Air must pass through round vents in the sheet walls of a laser welding room while the weld's light stays in. This part covers one vent. The vent is up to 200 mm in diameter, in a flat 2 mm steel sheet, and the tightest sheet leaves 550 × 850 mm round its centre. The busiest vent passes 800 m³/h, and the part's own openings should be no tighter than the vent. No straight line steeper than 20° to the sheet may lead from the room into the vent. Fume and some spatter reach the part, and its only load is its own weight. Sixty are needed each year.

A plain cover that stands off the sheet and is open at two ends does this without baffles to clog. I fold a top hat from 2 mm DC01, 620 mm long, 300 mm wide and 70 mm high outside, with 25 mm brims for welding to the sheet.

Length against height sets the light. From the vent's edge to the open end is 310 − 100 = 210 mm, and the clear height is 68 mm. The steepest straight line in therefore lies at atan(68/210) = 18°. Anything steeper strikes the crown first.

The two ends open 2 × 296 × 68 = 40,300 mm², against 31,400 mm² for the vent, so the vent stays the tightest place. At 800 m³/h the air enters the ends at 5.5 m/s. With its brims the hat is 350 mm wide and fits the tightest sheet. Steel stands the spatter, and the hat is powder coated after welding.

The part in FreeCAD (millimetres):

```python
"""Light maze."""

import math
import FreeCAD as App
import Part
from FreeCAD import Vector

SKIN = 2
BEND_R = 4
PX = Vector(1, 0, 0)


def strip(points, t=SKIN, r=BEND_R):
    """The section of a bent sheet. The points run along one face, and the metal lies to their left."""
    points = [Vector(0, y, z) for y, z in points]
    ways = [(b - a).normalize() for a, b in zip(points, points[1:])]
    lefts = [PX.cross(way) for way in ways]
    start, end = [Part.LineSegment(points[k], points[k] + lefts[k] * t).toShape() for k in (0, -1)]
    sides = []
    for offset in (0, t):
        edges = []
        last = points[0] + lefts[0] * offset
        for corner, before, after, n0, n1 in zip(points[1:], ways, ways[1:], lefts, lefts[1:]):
            turn = math.atan2(before.cross(after).x, before.dot(after))
            radius = r + t if turn > 0 else -r
            centre = corner - before * abs(radius * math.tan(turn / 2)) + n0 * radius
            arc = [centre - n * (radius - offset) for n in (n0, (n0 + n1).normalize(), n1)]
            edges += [Part.LineSegment(last, arc[0]).toShape(), Part.Arc(*arc).toShape()]
            last = arc[2]
        edges.append(Part.LineSegment(last, points[-1] + lefts[-1] * offset).toShape())
        sides.append(edges)
    return Part.Face(Part.Wire([start] + sides[0] + [end] + sides[1][::-1]))


length = 620
w = 300
h = 70
brim = 25

half = w / 2 - SKIN
section = strip([(-w / 2 - brim, 0), (-half, 0), (-half, h - SKIN), (half, h - SKIN), (half, 0), (w / 2 + brim, 0)])
section.translate(PX * (-length / 2))

result = section.extrude(PX * length)
Part.show(result)
```
